The shoulder joint of a robot arm has a thin roller bearing close to the open end of its housing. One part must clamp that bearing and hold the shaft seal. Heights are in mm from the housing's end face, positive outward.
- The cast aluminium housing is 124 outside. Its mouth can be machined as needed, up to about 118 across and 7 deep.
- The bearing's outer ring, 105 to 116 across, has its face at −6. It needs at least 8.4 kN of clamping.
- The lip seal is 104 × 111 × 4 and runs on a turning flange 104 across.
- The next link turns past at +3.
- The joint must open from this end for service; a special tool is acceptable.
- 100 a year.

A circle of screws has no room here, because only 6.5 mm of radius lies between the seal and the housing's outside. So the ring is itself the screw, with M118 × 1 on its outside. At 150 N m it gives about 150 / (0.13 × 0.118) = 9.8 kN, above the 8.4 asked.

I turn it from 6061 tube. Thread, seal seat and clamping face come from one chucking, so that the face presses evenly and the seal runs true.

The seal's seat, 111 across, opens toward the bearing. A lip with a bore of 105 backs the seal from outside and clears the flange by 0.5. The ring ends at +2.5, which leaves 0.5 before the link.

Six holes of 3.2, 2 deep, take a pin key. At 150 N m each pin bears 0.45 kN, or 71 MPa on the hole's side.

The part in CadQuery (millimetres):

```python
"""Seal ring J2. M118 x 1, tightened to 150 N m by a six-pin socket, with thread locker: it clamps the output bearing's outer ring and holds the lip seal."""

import cadquery as cq

rim_d = 116
face_z = 3
race_z = (-14, -6)
seal_d = 111
seal_z = (-5.5, -1.5)
J2_TRACK_D = 104
RING_THREAD = 118
RING_PIN_D = 3.2

bore, seat, rim, r, low, top = J2_TRACK_D / 2 + 0.5, seal_d / 2, rim_d / 2, RING_THREAD / 2, race_z[1], face_z - 0.5

# Half section (radius, z), with its chamfers
profile = [
    (seat, low + 0.3), (seat + 0.3, low),
    (r - 0.6, low), (r, low + 0.6),
    (r, -0.6), (r - 0.6, 0),
    (rim, 0),
    (rim, top - 0.3), (rim - 0.3, top),
    (bore + 0.3, top), (bore, top - 0.3),
    (bore, seal_z[1]),
    (seat, seal_z[1]),
]

seal_ring = (
    cq.Workplane("XZ")
    .polyline(profile)
    .close()
    .revolve(360, (0, 0), (0, 1))
    .faces(">Z")
    .workplane(origin=(0, 0, top))
    .polarArray((bore + rim) / 2, 0, 360, 6)
    .hole(RING_PIN_D, 2)
)

result = seal_ring
```
